- The steering crank of a small vehicle's axle: one linear actuator swings it, and it moves two tie rods.
- Datum is its vertical pivot, a 20 mm post. Between them sits a flanged bush, 23 mm outside, with a body 20 mm long.
- The tie rods' ball ends hang under it at 76 mm ahead and 20 mm to either side. Each is held by an M12 × 30 bolt from below, through a 2.5 mm washer and a 16 mm ball.
- The actuator's eye works above it at 85 mm ahead, on a shoulder screw with an M8 thread 13 mm long. A 22 mm round boss stands there.
- It swings 35° each way; the actuator pushes and pulls with 1,500 N.
- Wet surroundings, 120 pieces a year.

Three pins and a pivot in one plane call for a flat plate, so this is 20 mm S355, laser-cut to outline, with the bush seat reamed and the threads tapped after the boss is welded on.

The bush sets the thickness: its 20 mm body is carried over its whole length. The same 20 mm gives the M12 bolts thread for the 11.5 mm that reach past washer and ball, and takes all of the M8 thread.

The actuator pulls at 85 mm and the tie rods react at 76 mm, so most of the 1,500 N passes straight between neighbouring pins and the plate bends little. Its outline widens from the pivot towards the pins and keeps about 10 mm of steel beside each M12 thread. The bush seat has a lead-in at both ends.

The model, in build123d:

```python
"""Crank."""

import math
from build123d import *

X, Y, Z = Vector(1, 0, 0), Vector(0, 1, 0), Vector(0, 0, 1)
SIDES = (-1, 1)
LEAD_IN = 0.5
CRANK_T = 20
CRANK_PIN = (20, 76)
CRANK_LEVER = 85
CRANK_BUSH_D = 23


def outline(corners):
    """A face through the corners (u, v) or (u, v, radius)."""
    points, turns, edges = [Vector(c[0], c[1]) for c in corners], [], []
    for k, (p, c) in enumerate(zip(points, corners)):
        a, b = (points[k - 1] - p).normalized(), (points[(k + 1) % len(points)] - p).normalized()
        r, half = c[2] if len(c) > 2 else 0, math.radians(a.get_angle(b)) / 2
        turns.append((p + a * (r / math.tan(half)), p + (a + b).normalized() * (r / math.sin(half) - r), p + b * (r / math.tan(half))) if r else (p,))
    for turn, following in zip(turns, turns[1:] + turns[:1]):
        if len(turn) == 3:
            edges.append(Edge.make_three_point_arc(*turn))
        if (following[0] - turn[-1]).length > 1e-6:
            edges.append(Edge.make_line(turn[-1], following[0]))
    face = Face(Wire(edges))
    return face if face.normal_at().Z > 0 else -face


def turned(corners):
    """Half the section of a round piece about z, through (diameter, z) or (diameter, z, chamfer)."""
    points, cut = [Vector(c[0] / 2, c[1]) for c in corners], []
    for k, (p, c) in enumerate(zip(points, corners)):
        cut += [p + (q - p).normalized() * c[2] for q in (points[k - 1], points[(k + 1) % len(points)])] if len(c) > 2 else [p]
    return Plane.XZ * outline([(p.X, p.Y) for p in cut])


def facing(at, z=Z, x=None):
    """The place at a point whose z axis runs along z."""
    return Location(Plane(origin=at, z_dir=z, x_dir=x or (Y if abs(Vector(z).normalized().X) > 0.9 else X)))


def holes(d, points, axis=Z, depth=None):
    with Locations(*[facing(p, axis) for p in points]):
        Hole(d / 2, depth)


def lead_ins(d, points, axis=Z):
    """Chamfers the mouths of holes in the face that looks along axis."""
    for p in points:
        revolve(facing(p, axis) * turned([(0, 0), (d + 2 * LEAD_IN, 0), (d, -LEAD_IN), (0, -LEAD_IN)]), Axis(p, axis), mode=Mode.SUBTRACT)


def seat(d, low, high, at=(0, 0)):
    """A through hole along z for a bush or a pin, with a lead-in at each end."""
    holes(d, [at])
    lead_ins(d, [(*at, low)], -Z)
    lead_ins(d, [(*at, high)])


x, y = CRANK_PIN
with BuildPart() as crank:
    extrude(outline([(-20, -22, 18), (20, -22, 18), (x + 18, y + 8, 14), (14, CRANK_LEVER + 16, 10), (-14, CRANK_LEVER + 16, 10), (-x - 18, y + 8, 14)]), CRANK_T)
    seat(CRANK_BUSH_D, 0, CRANK_T)
    holes(12, [(s * x, y) for s in SIDES])
    holes(8, [(0, CRANK_LEVER)])

result = crank.part
```
